The forward camera of a robot fish sits in a dry extension of its clear acrylic head, and looks out at the tip of a flooded snout. This is the extension.
- Datum: the head's flat front face. Its wall there is 6 mm thick, with a central hole of 25.1 mm.
- The camera is a barrel of 19 mm. Its lens ends 51.5 mm ahead of the datum. It is fixed to the body, so it enters from behind as the head is pushed on.
- The snout's opening is 29 mm wide and ends 58 mm ahead of the datum. Nothing may stand out beyond it.
- The camera needs a clear, undistorted view ahead.
- Water pressure at 3 m, 0.03 N/mm². The joint to the head must stay tight for good.
- Ten a year.

A separate window would add a seal in front of the lens, so I make tube and window in one piece. It is turned from cast acrylic bar, the head's own material, which can be cemented to it. The window is polished on both faces. Turning and polishing leave stresses, and cement crazes stressed acrylic, so the finished tube is annealed at 80 °C and cooled slowly before it is cemented. The head, once its hole is bored, needs the same.

The tube is 28 mm outside and stands 57 mm out of the head, which leaves its front 1 mm behind the snout's tip. A bore of 21 mm gives the camera 1 mm all round. The window is 4 mm thick, and the lens stops 1.5 mm behind it.

At the rear a spigot of 25 mm fills the 6 mm depth of the head's hole, and a shoulder lies on the head's face. Water pressure pushes the tube onto that shoulder with 0.03 × π × 14² = 18 N, so it helps to keep the cemented joint closed.

The last 3 mm of the bore open to 23 mm. That leads the camera in as the head is slid on.

CAD program (build123d, mm):

```python
"""Nose tube. z runs aft from the window's outer face; the head's front face, the brief's datum, lies at z = 57."""

from build123d import *

LEAD_IN, BORE_LEAD = 0.5, 0.3
NOSE_X = 1
NOSE_D = 28
NOSE_BORE = 21
NOSE_WINDOW = 4
NOSE_SPIGOT = 25
HEAD_X = 58
HEAD_FLOOR = 6


def polygon(points, plane=Plane.XZ):
    """A closed outline; a third number rounds that corner."""
    with BuildSketch(plane) as outline:
        Polygon(*[p[:2] for p in points], align=None)
        for p in points:
            if len(p) > 2:
                fillet(outline.vertices().sort_by_distance((*p[:2], 0))[0], p[2])
    return outline.sketch


NOSE_L = HEAD_X - NOSE_X
NOSE_OUTSIDE = [(NOSE_SPIGOT / 2 - BORE_LEAD, NOSE_L + HEAD_FLOOR), (NOSE_SPIGOT / 2, NOSE_L + HEAD_FLOOR - BORE_LEAD), (NOSE_SPIGOT / 2, NOSE_L), (NOSE_D / 2, NOSE_L),
                (NOSE_D / 2, LEAD_IN), (NOSE_D / 2 - LEAD_IN, 0)]
NOSE_INSIDE = [(NOSE_BORE / 2 + 1, NOSE_L + HEAD_FLOOR), (NOSE_BORE / 2, NOSE_L + HEAD_FLOOR - 3), (NOSE_BORE / 2, NOSE_WINDOW)]

with BuildPart() as tube:
    revolve(polygon([*NOSE_OUTSIDE, (0, 0), (0, NOSE_WINDOW), *NOSE_INSIDE[::-1]]))

result = tube.part
```
